- The thumb presses this piece to light a small key-ring lamp, with 1.5 to 4 N.
- Datum: lamp centre, z toward the thumb.
- Housing: a 13.4 mm opening in a wall from z = 4 to 5.2. Pads round it reach z = 5.7, and a flat object lying on them must not light the lamp.
- Under the wall, ribs leave a circle of radius 8.2 mm. One rib, 1.1 mm wide, comes in to x = −7.3.
- Below: a spring tongue, its top at z = 1.2 near the centre, pushes up with about 0.8 N. It must be pressed in the middle, wherever the thumb lands.
- The tongue's finger, 1.4 mm wide, rises toward +x to z = 2.6 at x = 8. The button must not touch it.
- Keeps out lint and dust, and can't fall out.
- 100,000 a year.

A soft piece can keep out lint and suit the thumb in one, so it is silicone of 70 Shore A, compression moulded and parted at the top of the flange.

The crown is 13 mm across, 0.2 mm clear all round. Its face is at z = 5.3 and small round studs rise to 5.65, just under the pads. The tongue may bow it up slightly, but by much less than the lighting travel.

A flange, 16 mm across and 0.8 mm thick, covers the opening from inside and retains the button. A notch for the long rib stops it turning. That matters because a groove, 2.5 mm wide and 0.3 mm deep, must stay over the finger.

In the middle a conical pip reaches down to the tongue. It is 2 mm across at the tip and 6 mm at the root, so it stays upright when the thumb presses off centre.

The part in FreeCAD (millimetres):

```python
"""Button."""

import FreeCAD as App
import Part
from FreeCAD import Vector
from math import cos, radians, sin, tan


def polar(r, angle, start=(0, 0)):
    return start[0] + r * cos(radians(angle)), start[1] + r * sin(radians(angle))


SHELL_H = 5.2
WALL = 1.2
DRAFT = 1
CEILING = SHELL_H - WALL
RIB_W = 1.1
KEY_R = 7.3
BUTTON_D, BUTTON_PLAY, BUTTON_TOP, BUTTON_EDGE = 13, 0.4, 5.3, 0.5  # its studs stay below the pads
STUD_D, STUD_H, STUD_PITCH, STUD_RINGS = 1.6, 0.35, 2.3, 2
FLANGE_D, FLANGE_T, PIP_D, PIP_ROOT_D, GROOVE_W, GROOVE_H = 16, 0.8, 2, 6, 2.5, 0.3
CONTACT_T = 0.2
CONTACT_Z = 1.55
ROOT_X = -5.5
KNEE_X = 0.3
TONGUE_SAG = 0.7
TONGUE_SLOPE = TONGUE_SAG / (KNEE_X - ROOT_X)


def button_outside():
    height = BUTTON_TOP - CEILING
    outside = Part.makeCone(
        BUTTON_D / 2, BUTTON_D / 2 - height * tan(radians(DRAFT)), height, Vector(0, 0, CEILING)
    )
    top_edges = [e for e in outside.Edges if e.BoundBox.ZMin > CEILING + height / 2]
    outside = outside.makeFillet(BUTTON_EDGE, top_edges)
    ball = (STUD_D**2 / 4 + STUD_H**2) / (2 * STUD_H)
    rows = range(-STUD_RINGS, STUD_RINGS + 1)
    points = [polar(STUD_PITCH * j, 60, (STUD_PITCH * i, 0)) for i in rows for j in rows if i + j in rows]
    studs = [Part.makeSphere(ball, Vector(x, y, BUTTON_TOP + STUD_H - ball)) for x, y in points]
    return outside.multiFuse(studs)


under, pip_z = CEILING - FLANGE_T, CONTACT_Z + CONTACT_T + TONGUE_SLOPE * (ROOT_X + PIP_D / 2)

# flange, notched for the shell's long rib
notch_w = RIB_W + BUTTON_PLAY
notch = Part.makeBox(
    FLANGE_D,
    notch_w,
    4 * FLANGE_T,
    Vector(BUTTON_PLAY / 2 - KEY_R - FLANGE_D, -notch_w / 2, under - 2 * FLANGE_T),
)
flange = Part.makeCylinder(FLANGE_D / 2, FLANGE_T, Vector(0, 0, under)).cut(notch)

# groove over the contact's finger
groove = Part.makeBox(FLANGE_D, GROOVE_W, 2 * GROOVE_H, Vector(0, -GROOVE_W / 2, under - GROOVE_H))

# pip in the middle, on the contact's tongue; 70 Shore A
pip = Part.makeCone(PIP_D / 2, PIP_ROOT_D / 2, under + GROOVE_H - pip_z, Vector(0, 0, pip_z))

result = button_outside().fuse(flange).cut(groove).fuse(pip).removeSplitter()
Part.show(result)
```
